- Supports a soft test dummy, 690 x 370 x 250 mm and 34 kg, half reclined in a heavy-lift drone. Cords to the frame hold the dummy down; this part only bears it.
- Datum: the axis of the front support bar, at the centre plane.
- Rear support bar: 535 mm toward the tail and 278 mm higher. Both bars are 25 mm tubes and run across the aircraft.
- Each bar takes two M6 bolts, 70 mm either side of the centre plane: vertical at the front, and at 45 degrees, square to the dummy's back, at the rear.
- At least 480 mm is free between the frame's side rails. The two struts that carry the front bar lean inward below them: 344 mm is free between these at the pan's underside, and more above it.
- Worst load: 834 N, in a 2.5 g landing.
- Sun, dust and wet grass; it should wipe clean.
- Two a year.

The dummy needs a back at 45 degrees and a level pan, each lying flat on its bar. I join them in one bucket with raised sides, so that a soft load can't creep off sideways. Its rim is 727 mm long, and narrows from 450 mm at the head to 354 mm at the knees. That holds the dummy and stays clear of the side rails and the struts; at the pan's underside the bucket is at most 336 mm wide between the struts.

A bucket of this size in folded metal would have seams and hard edges. A laminate would be stiffer, but each seat would have to be laid up by hand. Vacuum forming needs only one simple raised tool, which suits two a year, and ABS comes off it smooth and washable. Plain ABS grows brittle in the sun, though, so I use ABS sheet with a cap layer of ASA on both sides: the frame is open, and the sun reaches the outside of the bucket too. The cap is extruded with the sheet and forms along with it, so it asks for no other tool and no paint.

The process sets the shape. The walls have 12 degrees of draft to release from the tool, and the corners a 35 mm radius, so that the sheet doesn't thin too much over a depth of about 170 mm. The bucket still has about 1.45 times the area of its opening, so a 4 mm sheet would average only 2.8 mm, not the 4 mm drawn. The sheet must be 6 mm thick, which leaves about 4 mm. After trimming, four 6.6 mm holes are drilled square to the two floors. How far the pan sags under 834 N has to be tested.

The part in CadQuery (millimetres):

```python
"""Seat, vacuum-formed from ABS sheet with a cap layer of ASA on both sides.

The origin is at the head end of the rim, on the centre plane. X runs along the rim toward the knees, 25 degrees below level, and Z out of the bucket.
The front bar's axis lies at X 654.5, Z -74.1. The constants use the aircraft's level axes, in which it lies at X -10, Z 312.
"""

import math
import cadquery as cq

TUBE_D = 25
BEAM_Z = 590
STRUT_X = -10
BACK_BAR_X, SEAT_BAR_Z, RECLINE, SEAT_BOLT_Y = -545, 312, 45, 70
SEAT_T, SEAT_R, SEAT_SLOPE, SEAT_DRAFT = 4, 35, 25, 12
SEAT_OVER, SEAT_LIP, SEAT_NOSE_X, SEAT_HALF = 60, 16, 65, (225, 178)  # half widths at the head and the knees
CLEARANCE = {3: 3.4, 4: 4.5, 5: 5.5, 6: 6.6, 8: 9}
Z = cq.Vector(0, 0, 1)
SIGNS = (1, -1)
HALF_SPACE = 4000  # larger than any body it trims


def sin(angle):
    return math.sin(math.radians(angle))


def cos(angle):
    return math.cos(math.radians(angle))


def bolt_plane(plane, point, way):
    return cq.Plane(plane.toLocalCoords(point), normal=plane.toLocalCoords(plane.origin + way))


BACK_NORMAL = cq.Vector(sin(RECLINE), 0, cos(RECLINE))
BACK_BOLTS = [(cq.Vector(BACK_BAR_X, side * SEAT_BOLT_Y, BEAM_Z), BACK_NORMAL) for side in SIGNS]
PAN_BOLTS = [(cq.Vector(STRUT_X, side * SEAT_BOLT_Y, SEAT_BAR_Z), Z) for side in SIGNS]
BACK_WAY = cq.Vector(-cos(RECLINE), 0, sin(RECLINE))
BACK_TOUCH = cq.Vector(BACK_BAR_X, 0, BEAM_Z) + BACK_NORMAL * (TUBE_D / 2)
PAN_Z = SEAT_BAR_Z + TUBE_D / 2
RIM_NORMAL = cq.Vector(sin(SEAT_SLOPE), 0, cos(SEAT_SLOPE))
SEAT_PLANE = cq.Plane(BACK_TOUCH + BACK_WAY * SEAT_OVER + RIM_NORMAL * SEAT_LIP, xDir=(cos(SEAT_SLOPE), 0, -sin(SEAT_SLOPE)), normal=RIM_NORMAL)
SEAT_NOSE = SEAT_PLANE.toLocalCoords(cq.Vector(SEAT_NOSE_X, 0, PAN_Z))
SEAT_BOLTS = [(point + way * (TUBE_D / 2), way) for point, way in BACK_BOLTS + PAN_BOLTS]


def seat_floors():
    return [bolt_plane(SEAT_PLANE, *SEAT_BOLTS[k]) for k in (0, 2)]


def half_space(plane, offset):
    return cq.Workplane(plane).workplane(offset=offset).rect(HALF_SPACE, HALF_SPACE).extrude(HALF_SPACE)


def seat_body(wall, rise=0):
    """The bucket below its rim, or with a wall the room in it; rise carries it on past the rim."""
    taper = (SEAT_HALF[0] - SEAT_HALF[1]) / SEAT_NOSE.x
    walls = [cq.Plane((0, 0, -SEAT_LIP), normal=(cos(SEAT_DRAFT), 0, sin(SEAT_DRAFT))), cq.Plane(SEAT_NOSE, normal=(-cos(SEAT_DRAFT), 0, sin(SEAT_DRAFT))),
             *[cq.Plane((0, side * SEAT_HALF[0], 0), normal=(-taper, -side * cos(SEAT_DRAFT), sin(SEAT_DRAFT))) for side in SIGNS]]
    body = cq.Workplane("XY", origin=(SEAT_NOSE.x / 2, 0, 3 * SEAT_R - SEAT_NOSE.x)).box(
        2 * SEAT_NOSE.x, 4 * SEAT_HALF[0], SEAT_NOSE.x, centered=(True, True, False))
    for plane in seat_floors() + walls:
        body = body.intersect(half_space(plane, wall))
    body = body.edges().filter(lambda edge: edge.Center().z < 3 * SEAT_R - 1).fillet(SEAT_R - wall)
    return body.cut(half_space(cq.Plane.XY(), rise))


seat = seat_body(0).cut(seat_body(SEAT_T, 5))
for bolt in SEAT_BOLTS:
    seat = seat.cut(cq.Workplane(bolt_plane(SEAT_PLANE, *bolt)).circle(CLEARANCE[6] / 2).extrude(2 * SEAT_T, both=True))

result = seat
```
